Datum: the axis of a rotary table; x to the right, y to the rear; mm.
- Closes the top of a machine base 834 wide, from y -460 to 1040.
- Frame tubes 38 wide lie under all edges and across at y -190, 110, 305, 500 and 1020.
- The table drive is lowered in from above, between the tubes at -190 and 110. With a switch lead that rises beside it, it fills x -199 to 327, y -164 to 70.
- A press frame stands over the tubes at y 305 and 1020. Its four M10 bolts pass down at x ±95.
- Cables rise within x ±108, y 819 to 950, and must not chafe.
- Two M20 cable glands sit at (330, -330) and (280, -330).
- Guard feet and table rollers also stand on this part, all directly over tubes.
- Dry hall, wiped daily. 60 a year.

Every load lands over a frame tube, so this part only closes the base and needs no stiffness of its own. I use 1.2 mm stainless 304, which stands daily wiping, laser-cut flat in one pass with all its openings.

The drive opening runs from x -215 to 345 and y -175 to 95, which leaves at least 11 mm round the unit as it comes down. Along y it ends 4 mm past each tube's inner face, so 34 mm of tube remains under the sheet.

The cable opening is 240 x 160 mm, centred at (0, 880). That leaves at least 10 mm beside the bundle for an edge strip, and the 20 mm corner radii let the strip follow the edge. The gland holes are 20.5 mm. The four 11 mm bolt holes let the press frame clamp straight through the sheet onto the tubes.

The model, in FreeCAD:

```python
"""Cabinet top."""

import FreeCAD as App
import Part
from FreeCAD import Vector

BOTH = (-1, 1)
SKIN = 1.21
BEND = 1.25  # inside radius, in thicknesses
CLEAR = {3: 3.4, 4: 4.5, 5: 5.5, 6: 6.6, 8: 9, 10: 11, 12: 13.5, 20: 20.5}
CAB_W = 834
CAB_FRONT = -460
CAB_REAR = 1040
TUBE = 38.1
POST_Y = (CAB_FRONT + SKIN + TUBE / 2, 305, CAB_REAR - SKIN - TUBE / 2)
FRAME_BOLT_X = 95
RISER = (240, 160)
RISER_Y = 880
MAINS_AT = (330, -330)
BUTTON_LEAD_AT = (280, -330)
DRIVE_RAIL_Y = (-190, 110)
DRIVE_WELL_X = (-215, 345)
WINDOW_R = 20


def block(x, y, z, r=0):
    """A box; each size is (from, to) or a width about 0. r rounds its upright edges."""
    (x0, x1), (y0, y1), (z0, z1) = (sorted(v) if isinstance(v, tuple) else (-v / 2, v / 2) for v in (x, y, z))
    box = Part.makeBox(x1 - x0, y1 - y0, z1 - z0, Vector(x0, y0, z0))
    if r:
        box = box.makeFillet(r, [e for e in box.Edges if e.BoundBox.ZLength > (z1 - z0) / 2])
    return box


def drill(d, depth, spots):
    return [Part.makeCylinder(d / 2, depth, Vector(x, y, 0)) for x, y in spots]


top = block(CAB_W, (CAB_FRONT, CAB_REAR), (0, SKIN), r=(BEND + 1) * SKIN)
well = (DRIVE_RAIL_Y[0] + TUBE / 2 - 4, DRIVE_RAIL_Y[1] - TUBE / 2 + 4)
cuts = [block(DRIVE_WELL_X, well, (0, SKIN), r=5)]
riser_y = (RISER_Y - RISER[1] / 2, RISER_Y + RISER[1] / 2)
cuts.append(block(RISER[0], riser_y, (0, SKIN), r=WINDOW_R))  # cable way into the column
cuts += drill(CLEAR[20], SKIN, [MAINS_AT, BUTTON_LEAD_AT])
cuts += drill(CLEAR[10], SKIN, [(s * FRAME_BOLT_X, y) for s in BOTH for y in POST_Y[1:]])

result = top.cut(cuts)
Part.show(result)
```
